Two rails, one on each case side, carry the 240 kg core and coils of a transformer on rubber pads. Datum for one rail: midway between its two wall bolts, on the wall's inner face; x into the case, y along the wall, z up, in mm.

- Wall: M10 carriage bolts from outside at y ±190, z 0.
- Pads: 32 (x) × 40 (y), centred at x 38, y ±145, standing at z 25. Each brings 590 N down.
- An M10 hold-down bolt with a 20 mm washer comes up through each pad and is reached from below.
- A cross channel, 90 wide, is bolted underneath the pads' seat and keeps both rails from twisting. Its M10 carriage bolts are dropped in from above at x 38, y ±20.
- Corner posts leave 474 along the wall; conduit fittings begin at z −40.
- 6,000 rails a year, indoors.

Each rail has to bring two loads of 590 N, standing 38 mm out, back to the wall. A channel 420 mm long and 50 mm high does this, laser-cut from 4 mm S235, folded and powder coated.

Its upper shelf is 54 mm wide, which just supports the whole pad. If only the 40 mm of shelf under a pad carried it, the stress at the web would be 590 × 34 / (40 × 4² / 6) = 188 MPa, below the steel's 235 MPa. The neighbouring shelf helps, so the real figure is lower.

The lower lip stiffens the web but is only 24 mm wide. It ends 4 mm short of the hold-down bolts' washers, so a socket gets past it from below.

Wall and cross-channel bolts sit in 11 mm square holes, which stop them from turning while their nuts are tightened. The hold-down bolts have round 11 mm holes.

The part in build123d (millimetres):

```python
"""Rail. The channel that carries the core on two pads; its back is x = 0, and the inside of the case lies toward -x, against the brief's x"""

from build123d import *

WIDTH = 660
SIDE_T = 2
PLATE_T = 4
RAIL_BOLT_Y = 190
RAIL_L, RAIL_H, RAIL_SHELF, RAIL_LIP = 420, 50, 54, 24
CROSS_BOLT_X = 290
CROSS_BOLT_Y = 20
NECK_HOLE = 11  # square, for the neck of an ISO 8678 M10 carriage bolt
MOUNT_X = 290
MOUNT_Y = 145
CLEAR = {6: 6.6, 10: 11}
BOTH = (-1, 1)


def bent(path, thickness, radius=None):
    """The edge view of a bent sheet or bar whose middle line runs through path."""
    with BuildSketch() as section:
        with BuildLine():
            FilletPolyline(*path, radius=(radius or thickness) + thickness / 2)
        trace(line_width=thickness)
    return section.sketch


t, z = PLATE_T, (RAIL_H - PLATE_T) / 2
with BuildPart() as rail:
    with BuildSketch(Plane.XZ):
        add(bent([(-RAIL_SHELF, z), (-t / 2, z), (-t / 2, -z), (-RAIL_LIP, -z)], t))
    extrude(amount=RAIL_L / 2, both=True)
    with BuildSketch(Plane.YZ):
        with GridLocations(2 * RAIL_BOLT_Y, 0, 2, 1):
            Rectangle(NECK_HOLE, NECK_HOLE)
    extrude(amount=-t, mode=Mode.SUBTRACT)
    with BuildSketch(Plane.XY.offset(RAIL_H / 2)):
        with Locations([(MOUNT_X - WIDTH / 2 + SIDE_T, s * MOUNT_Y) for s in BOTH]):
            Circle(CLEAR[10] / 2)
        with Locations([(CROSS_BOLT_X - WIDTH / 2 + SIDE_T, s * CROSS_BOLT_Y) for s in BOTH]):
            Rectangle(NECK_HOLE, NECK_HOLE)
    extrude(amount=-t, mode=Mode.SUBTRACT)

result = rail.part
```
